Last gear and output shaft of a waterproof steering servo, turning 100° each way; 100,000 a year. It carries 0.88 N m with 44 N sideways at the tip.

Datum: underside of the lower bearing, z up the shaft.

- Lower bearing: outside 10, z = 0 to 2.5; its inner ring stands still.
- Upper bearing: bore 6, z = 8.6 to 11.1.
- Driving pinion: 11 teeth, module 0.5, 20°, shift +0.5, 10.75 mm away, z = 1.65 to 5.7. Another gear turns above z = 5.7 and reaches to 3.5 mm from this axis.
- Housing bosses stand 8.3 mm from the axis.
- Shaft seal: 1 mm cord at z = 12.1.
- Horn: 23-tooth spline, 5.9 over the tips, ending at z = 18.25; M3 screw. No water may enter there.
- Sensor driver: 4.9 mm round, 3.8 across its flats, 3 long, from z = 2.8.
- Stop pin: 2 x 6 mm, 6.4 mm from the axis, opposite the pinion at neutral; it meets its stops above z = 5.75.
- The finest hob available is module 0.3.

A 23-tooth spline of 5.9 mm is finer than the hob can cut, so I metal injection mould the piece with spline and gear teeth together. It is then tapped, and the stop pin's hole is reamed to 1.98 mm. Paste keeps the carbon out of that hole, since a hard one could crack round the pin's 0.02 mm press. Then the piece is case-hardened, and ground at journal and bearing seat.

The centre distance gives 32 teeth. Their shift is -0.5 to match the pinion, and short tips keep the wheel at 16.3 mm, about 0.15 mm clear of the bosses. The roots have a 0.2 mm radius.

The lower bearing presses into a 13.6 mm skirt under the wheel, which leaves 1.8 mm of wall. The stop pin's hole reaches out past the tooth roots, so four tooth gaps stay filled there; the pinion never gets that far.

The M3 hole is blind, with 4.2 mm of solid steel between it and the driver's socket. Round the thread, 0.88 N m gives about 38 MPa of shear at the spline's roots.

CAD program (build123d, mm):

```python
"""Output gear. Moulded with its teeth, since the spline is finer than the smallest hob.
The constants' heights count from the servo's underside, 27.55 below the lower bearing; the part itself is built with that bearing's underside on z = 0"""

import math
from collections import namedtuple
from build123d import *

TIP = 45.8
SEAT_LOW = 36.15
Gear = namedtuple("Gear", "module teeth shift backlash low top angle addendum", defaults=[20, 1])
OUTPUT_WHEEL = Gear(0.5, 32, -0.5, 0.02, 29.15, 32.9, addendum=0.8)  # short tips, to clear the cover's screw bosses
OUTPUT_ROOT_R = 0.2  # at the roots of the moulded teeth; the hob rounds those of the other gears
OUTPUT_FLOAT = 0.2
PIN_D = 2.0
PIN_SEAT = PIN_D - 0.02
LEAD_IN = 0.3
PINION_LEAD_IN = 0.2
SPLINE = Gear(0.25, 23, 0, 0.12, 41.5, TIP, 30)  # 23-tooth servo spline, for the horns of that standard
SPLINE_D, SPLINE_CHAMFER, HORN_THREAD, HORN_THREAD_L, HORN_DRILL_L = 5.9, 0.45, 3.0, 5.5, 7.5
Bearing = namedtuple("Bearing", "bore outside width low")
UPPER_BEARING = Bearing(6, 10, 2.5, SEAT_LOW)
LOWER_BEARING = UPPER_BEARING._replace(low=27.55)
JOURNAL_D, LOWER_SEAT_D = UPPER_BEARING.bore - 0.01, LOWER_BEARING.outside - 0.01  # a slip fit, and a press that leaves some of the MC5 play
COLLAR_D, COLLAR_TOP, SKIRT_D, RELIEF_D, RELIEF_H = 6.6, UPPER_BEARING.low - OUTPUT_FLOAT, 13.6, 9.0, 0.3
DRIVER_D, DRIVER_FLATS, DRIVER_L, DRIVER_PRESS = 4.9, 3.8, 3.0, 0.06  # turns the potentiometer without play
DRIVER_LOW = LOWER_BEARING.low + LOWER_BEARING.width + RELIEF_H
STOP_R = 6.4
STOP_PIN_LOW = 29.85
STOP_GAPS = 4
DOWN = (Align.CENTER, Align.CENTER, Align.MAX)


def level(z):
    return Plane.XY.offset(z)


def polar(r, degrees):
    return r * math.cos(math.radians(degrees)), r * math.sin(math.radians(degrees))


def double_flat(z, d, across):
    """A circle with two flats, which face along Y."""
    with BuildSketch(level(z)) as sketch:
        Circle(d / 2)
        Rectangle(2 * d, across, mode=Mode.INTERSECT)
    return sketch.sketch


def edges_at(part, z):
    return part.edges().filter_by(Plane.XY).filter_by_position(Axis.Z, z - 0.01, z + 0.01)


def section(*points):
    """Half the section of a round piece, as (radius, z)."""
    with BuildSketch(Plane.XZ) as sketch:
        with BuildLine():
            Polyline(*points, close=True)
        make_face()
    return sketch.sketch


def pitch_r(gear):
    return gear.module * gear.teeth / 2


def tip_r(gear):
    return pitch_r(gear) + gear.module * (gear.addendum + gear.shift)


def root_r(gear):
    return pitch_r(gear) + gear.module * (gear.shift - 1.25)


def half_tooth(gear, r):
    """Half the angle that a tooth takes at radius r."""
    pressure = math.radians(gear.angle)
    thick = gear.module * (math.pi / 2 + 2 * gear.shift * math.tan(pressure)) - gear.backlash
    here = math.acos(min(pitch_r(gear) * math.cos(pressure) / r, 1))
    return math.degrees(thick / (2 * pitch_r(gear)) + math.tan(pressure) - pressure - math.tan(here) + here)


def tooth_gaps(gear, z, closed=0, root_fillet=0.0):
    """The gaps between the teeth; the first tooth lies on +X, and so many gaps stay closed on -X."""
    pitch, root, tip = 360 / gear.teeth, root_r(gear), tip_r(gear)
    foot = max(pitch_r(gear) * math.cos(math.radians(gear.angle)), root)
    radii = (foot, (foot + tip) / 2, tip)
    near = [polar(r, half_tooth(gear, r)) for r in radii]
    far = [polar(r, pitch - half_tooth(gear, r)) for r in radii]
    floor = [polar(root, half_tooth(gear, foot)), polar(root, pitch - half_tooth(gear, foot))]
    with BuildSketch() as gap:
        with BuildLine():
            ThreePointArc(*near)
            Polyline(near[2], polar(tip + gear.module, pitch / 2), far[2])
            ThreePointArc(*far)
            Polyline(near[0], *(floor if foot > root else []), far[0])
        make_face()
        if root_fillet:
            fillet(gap.vertices().sort_by_distance((0, 0, 0))[:2], root_fillet)
    with BuildSketch(level(z)) as sketch:
        with PolarLocations(0, gear.teeth - closed, (closed - gear.teeth) // 2 * pitch, (gear.teeth - closed) * pitch):
            add(gap.sketch)
    return sketch.sketch


heights = (OUTPUT_WHEEL.low, OUTPUT_WHEEL.top, COLLAR_TOP, SPLINE.low, TIP, DRIVER_LOW)
skirt, face, collar, spline, tip, socket = (z - LOWER_BEARING.low for z in heights)
wheel_r, journal_r, spline_r = tip_r(OUTPUT_WHEEL), JOURNAL_D / 2, SPLINE_D / 2
with BuildPart() as gear:
    revolve(section((0, 0), (SKIRT_D / 2 - 0.05, 0), (SKIRT_D / 2, skirt), (wheel_r, skirt), (wheel_r, face), (COLLAR_D / 2, face),
                    (COLLAR_D / 2, collar), (journal_r, collar), (journal_r, spline - 0.2), (spline_r, spline),
                    (spline_r, tip - SPLINE_CHAMFER), (spline_r - SPLINE_CHAMFER, tip), (0, tip)))
    extrude(tooth_gaps(OUTPUT_WHEEL, skirt, STOP_GAPS, OUTPUT_ROOT_R), face - skirt, mode=Mode.SUBTRACT)
    extrude(tooth_gaps(SPLINE, spline), tip - spline, mode=Mode.SUBTRACT)

    # M3 for the horn screw; blind, so that no water gets in
    with Locations((0, 0, tip)):
        CounterSinkHole(HORN_THREAD / 2, HORN_THREAD / 2 + 0.1, HORN_THREAD_L, 90)
        Hole((HORN_THREAD - 0.5) / 2, HORN_DRILL_L)
    with Locations((0, 0, tip - HORN_DRILL_L)):
        Cone(0, (HORN_THREAD - 0.5) / 2, 0.75, align=DOWN, mode=Mode.SUBTRACT)

    # Seat of the lower bearing, socket for the potentiometer's driver and blind hole for the stop pin
    seat_r, width = LOWER_SEAT_D / 2, LOWER_BEARING.width
    revolve(section((0, 0), (seat_r + LEAD_IN, 0), (seat_r, LEAD_IN), (seat_r, width), (RELIEF_D / 2, width), (RELIEF_D / 2, socket),
                    (0, socket)), mode=Mode.SUBTRACT)
    extrude(double_flat(socket, DRIVER_D - DRIVER_PRESS, DRIVER_FLATS - DRIVER_PRESS), DRIVER_L, mode=Mode.SUBTRACT)
    chamfer([e for e in edges_at(gear, socket) if e.center().X ** 2 + e.center().Y ** 2 < (DRIVER_D / 2) ** 2], LEAD_IN)
    with Locations((-STOP_R, 0, face)):
        CounterSinkHole(PIN_SEAT / 2, PIN_SEAT / 2 + PINION_LEAD_IN, OUTPUT_WHEEL.top - STOP_PIN_LOW, 90)

result = gear.part
```
